Two tapered roller bearings carry the elbow of a robot arm. A single M16 screw of class 12.9 clamps their inner rings toward each other, with up to 140 kN. Something between the rings must take that force and fix the preload.

- The rings' facing ends lie 55 mm either side of the mid-plane; their bore is 70 mm.
- A 70 mm pin with a 3.5 mm lead-in is pushed through last. Until then the part lies loose on the floor of a cast hole 84 mm across.
- Grease enters that hole at the middle and must reach both bearings.
- The preload is set at assembly, to suit each pair of bearings.
- One per arm, 300 arms a year.

A plain ring does the job: a blank 111 mm long, 79 mm outside and 70.1 mm inside, turned from hollow bar. It is faced to length at assembly, which sets the preload, so the ends must stay machinable. C45 without hardening allows that. The nominal gap is 110 mm, but bearings and housing can vary it by some tenths, and a ring that is too short lets the screw overload the rollers. The blank therefore has 1 mm to spare at one end. It is faced there to suit its pair, and chamfered again.

The outside balances two needs. Lying in the 84 mm hole, the ring's bore sits about 2.5 mm off the pin's line, and the pin's 3.5 mm lead-in still picks it up. A much thinner ring would drop further. The same gap, all round once the pin is in, lets grease pass to both bearings.

The chamfers leave end faces of 78 by 72.1 mm, or about 695 mm². At 140 kN they bear about 200 MPa, which C45 carries. The bore has 0.1 mm of play, so the long pin slides through easily, and 1 mm chamfers to guide it.

The part in CadQuery (millimetres):

```python
"""Elbow spacer."""

import cadquery as cq

ELBOW_HUB_FACE = 90
ELBOW_BEARING = (70, 110, 25)
ELBOW_SEAL = (80, 110, 10)

ELBOW_RINGS = ELBOW_HUB_FACE - ELBOW_SEAL[2]
ELBOW_SPAN = ELBOW_RINGS - ELBOW_BEARING[2]
FACING = 1  # to spare at one end; the fitter faces it to set the preload, and chamfers it again

result = (
    cq.Workplane("XY", origin=(0, 0, -ELBOW_SPAN))
    .circle(79 / 2)
    .extrude(2 * ELBOW_SPAN + FACING)
    .faces("|Z")
    .edges()
    .chamfer(0.5)
    .faces(">Z")
    .workplane(origin=(0, 0, 0))
    .hole(ELBOW_BEARING[0] + 0.1)
    .edges(cq.selectors.RadiusNthSelector(0))
    .chamfer(1)
)
```
